A pool cleaner's pump must lift about 2.1 L/s with a small motor rated 0.04 N m at 4,000 rpm, 0.12 N m at its peak. The shaft is 3.175 mm across and flatted to 2.8 mm from a shoulder up to its end, 12 mm higher; a retaining clip sits 10.2 mm above the shoulder. The pump's bore is 50 mm, and there is free height from 3.5 mm below the shoulder to 11 mm above it. Seen from above the shaft turns clockwise, and the water must go up, away from the motor. It is chlorinated and may carry fine sand. The yearly need is 100,000.

At 4,000 rpm a pitch of 36 mm advances 2.4 m/s. Through the 1,790 mm² between hub and bore that is 4.3 L/s without slip, about twice what is needed, which leaves room for slip and back pressure. The propeller is 48 mm across, 1 mm clear of the bore all round, and right-handed, so that clockwise rotation lifts the water.

Three blades span 50° each. Wider ones would load the motor past its rating. They do not overlap in plan, so the mould opens straight along the shaft on a stepped parting.

Glass-filled polypropylene stays stiff in water. The hub grips the flat over 8.5 mm, stands on the shoulder and lies 0.2 mm under the clip. At 0.12 N m the flat presses on it with about 20 MPa on average. The hub is hollowed from below to keep its walls even.

CAD program (build123d, mm):

```python
"""Propeller."""

import functools
from math import cos, hypot, radians, sin
from build123d import *

THIN_WALL = 2
SHAFT_D = 3.175
SHAFT_FLAT = 2.8
PROP_SEAT = (2, 10.5)  # where the hub grips the flat; it stands on the flat's shoulder
PROP_D = 48
PROP_HUB_D = 15
PROP_H = 12
PROP_PITCH = 36
BLADES = 3
BLADE_T = 2
BLADE_SPAN = 50


def polar(r, angle):
    return r * cos(radians(angle)), r * sin(radians(angle))


def turned(points):
    with BuildPart() as body:
        with BuildSketch(Plane.XZ):
            Polygon(*points, align=None)
        revolve(axis=Axis.Z)
    return body.part


def shaft_flat(length):
    """What the flat takes off the shaft."""
    return Solid.make_box(2, 4, length, Plane((SHAFT_FLAT - SHAFT_D / 2, -2, 0)))


def helicoid(r, start, angle, z0, z1):
    """A sector that turns with the propeller's pitch as it rises."""
    with BuildSketch(Plane.XY.offset(z0)) as sector:
        with BuildLine():
            ThreePointArc(polar(r, start), polar(r, start + angle / 2), polar(r, start + angle))
            Polyline(polar(r, start + angle), polar(3, start + angle), polar(3, start), polar(r, start))
        make_face()
    return Solid.extrude_linear_with_rotation(sector.face(), (0, 0, z0), (0, 0, z1 - z0), 360 * (z1 - z0) / PROP_PITCH)


@functools.cache
def make_propeller():
    """Right-handed; the hub's lower end lies on z = 0, and the shaft's shoulder at z = 2."""
    wedge = 360 * BLADE_T / PROP_PITCH
    with BuildPart() as blade:
        with BuildSketch() as plan:
            with BuildLine():
                ThreePointArc(*[polar(PROP_D / 2, a) for a in (-BLADE_SPAN / 2, 0, BLADE_SPAN / 2)])
                Polyline(polar(PROP_D / 2, BLADE_SPAN / 2), polar(PROP_HUB_D / 2 - 1, BLADE_SPAN / 2), polar(PROP_HUB_D / 2 - 0.3, 0), polar(PROP_HUB_D / 2 - 1, -BLADE_SPAN / 2), polar(PROP_D / 2, -BLADE_SPAN / 2))
            make_face()
            fillet([v for v in plan.vertices() if hypot(v.X, v.Y) > PROP_D / 2 - 1], 6)
        extrude(amount=PROP_H)
        add(helicoid(PROP_D / 2 + 2, -wedge / 2 - 360 * (PROP_H / 2 + 1) / PROP_PITCH, wedge, -1, PROP_H + 1), mode=Mode.INTERSECT)
    with BuildPart() as propeller:
        add(turned([(0, 0), (PROP_HUB_D / 2 - 0.1, 0), (PROP_HUB_D / 2, PROP_H / 2), (PROP_HUB_D / 2 - 0.1, PROP_H), (0, PROP_H)]))
        with PolarLocations(0, BLADES):
            add(blade.part)
        add(turned([(3.6, 0), (PROP_HUB_D / 2 - 1.8, 0), (PROP_HUB_D / 2 - 2, PROP_H - THIN_WALL), (3.8, PROP_H - THIN_WALL)]), mode=Mode.SUBTRACT)
        seat, mouth = (SHAFT_D - 0.035) / 2, SHAFT_D / 2 + 0.2
        bore = turned([(0, 0), (mouth, 0), (seat, PROP_SEAT[0]), (seat, PROP_SEAT[1]), (mouth, PROP_H), (0, PROP_H)])
        add(bore.cut(shaft_flat(PROP_SEAT[1] - PROP_SEAT[0]).moved(Pos(0, 0, PROP_SEAT[0]))), mode=Mode.SUBTRACT)
    return propeller.part


result = make_propeller()
```
